Each side of the machine's base has an opening in its tube frame, and this part closes it. It also carries a printed vinyl.

The opening is 595 mm long and 568 mm high. Square tubes surround it, with 2 mm corner radii; the shallowest is 25 mm deep from the frame's outer face. Set the panel's face 3 mm in from that outer face, so that walls and van straps don't scrape the print. Inside, keep within 40 mm of the outer face, because the prize chute stands beyond.

Knees, feet and other machines push on it. It must not rattle with the loudspeaker playing, and no edge may be within reach of a hand. Indoor use. One design has to serve both sides: 800 a year.

At 800 a year a laser-cut and folded tray needs no tooling, and a symmetrical one fits either side. I use DC01 sheet of 1 mm, which folds cleanly and gives the vinyl a flat face once it is coated.

All four edges fold inward by 14 mm over all. The flanges stiffen the rim, turn the cut edges away from hands, and lie flat against the tubes. Stitch welds to the rails above and below stop any rattle there. With those alone, each upright flange would stand 0.1 mm from its tube along its whole length, and could buzz against it when the loudspeaker plays. So the uprights are stitched to their tubes too, 10 mm long and about 150 mm apart, once the frame is welded and before it is coated. These stitches are laid from outside, in the groove between the bend and the tube, because the chute leaves no room for a torch behind the panel. They are dressed flush with the panel's face, so that the vinyl lies flat and no hand meets a rough bead. With the face 3 mm in and a 2 mm outer bend, the straight part of each flange starts 5 mm in, well past the tube's rounded corner. It ends 17 mm in, within the 25 mm tube and far short of the chute.

The tray measures 594.8 x 567.8 mm, which leaves 0.1 mm all round for welding. The corners are relieved so that the folds don't collide. The middle stays a plain sheet and will give a little under a knee.

CAD program (CadQuery, mm):

```python
"""Lower panel. Its outer face lies on z = 0, which is 3 mm in from the frame's outer face; Z points into the machine."""

import math
import cadquery as cq

WELD_GAP = 0.1  # all round; all four flanges are stitch welded to their tubes, the uprights from outside


def flange(plane, edge, length, t, depth):
    """A bend and its straight leg, folded up from a sheet that lies from z = 0 to t and ends at edge along the plane's x."""
    r = t
    s = math.sqrt(0.5)
    centre = r + t
    return (
        cq.Workplane(plane)
        .moveTo(edge, 0)
        .threePointArc((edge + (r + t) * s, centre - (r + t) * s), (edge + r + t, centre))
        .lineTo(edge + r + t, depth)
        .lineTo(edge + r, depth)
        .lineTo(edge + r, centre)
        .threePointArc((edge + r * s, centre - r * s), (edge, t))
        .close()
        .extrude(length / 2, both=True)
    )


DEPTH = 675
BASE = 102
TUBE = 30
JAMB_D = 50
REAR = DEPTH - TUBE
SIDE_L = REAR - JAMB_D
FLOOR = 730
SHEET = 1
PANEL_FLANGE = 14
w = SIDE_L - 2 * WELD_GAP
h = FLOOR - BASE - 2 * TUBE - 2 * WELD_GAP
t = SHEET

x1 = w / 2 - 2 * t
y1 = h / 2 - 2 * t
sheet = cq.Workplane("XY").rect(2 * x1, 2 * y1).extrude(t)

# each flange stops t / 2 short of the sheet's corners
side = flange("XZ", x1, 2 * y1 - t, t, PANEL_FLANGE)
end = flange("YZ", y1, 2 * x1 - t, t, PANEL_FLANGE)
for tool in (side, end):
    sheet = sheet.union(tool).union(tool.rotate((0, 0, 0), (0, 0, 1), 180))

result = sheet
```
